An electrical cabinet's door must not open without a tool, and this small piece bridges the joint between door and box on the side away from the hinges. Both side walls are flush there, 4 mm thick, and take M4 threads. From the joint line, the door's two threads lie 16 mm in, 14 mm above and below the middle, and the box's single thread lies 16 mm in, at the middle. The door's gap varies by up to 1 mm either way; the load is a pull by hand. Quantity: 40 a year.

Only a hand's pull has to be held, so a flat piece of sheet is enough, and a screw is the simplest lock that needs a tool.

The strap is 50 x 44 mm in 3 mm DC01, cut by laser and painted white. Two 4.5 mm holes fix it to the door, far enough apart that it can't swivel. It stays on the door when the door opens.

On the box side a slot 4.5 mm wide allows 1 mm of movement each way across the joint, so the locking screw finds its thread when the door sits slightly in or out. The corners have a 5 mm radius, because people reach past them.

The model, in CadQuery:

```python
"""Door strap."""

import cadquery as cq

HINGE_L = 50
HINGE_W = 44
HINGE_HOLES = (32, 28)
STRAP_T = 3
THREADS = {3: (0.5, 5.5, 2.5, 3.4, 6.5), 4: (0.7, 7, 3, 4.5, 8), 5: (0.8, 8.5, 4, 5.5, 10), 6: (1, 10, 5, 6.6, 11), 8: (1.25, 13, 6, 9, 15),
           10: (1.5, 16, 8, 11, 18), 12: (1.75, 18, 10, 13.5, 20), 16: (2, 24, 14, 17.5, 26), 20: (2.5, 30, 17, 22, 33)}


def pair(distance, middle=0):
    return middle - distance / 2, middle + distance / 2


strap = (
    cq.Workplane("XY")
    .rect(HINGE_L, HINGE_W)
    .extrude(STRAP_T)
    .edges("|Z")
    .fillet(5)
    .faces(">Z")
    .workplane(origin=(0, 0, STRAP_T))
    .pushPoints([(-HINGE_HOLES[0] / 2, 0)])
    .slot2D(2 + THREADS[4][3], THREADS[4][3])
    .cutThruAll()
    .faces(">Z")
    .workplane(origin=(0, 0, STRAP_T))
    .pushPoints([(HINGE_HOLES[0] / 2, y) for y in pair(HINGE_HOLES[1])])
    .hole(THREADS[4][3])
)

result = strap
```
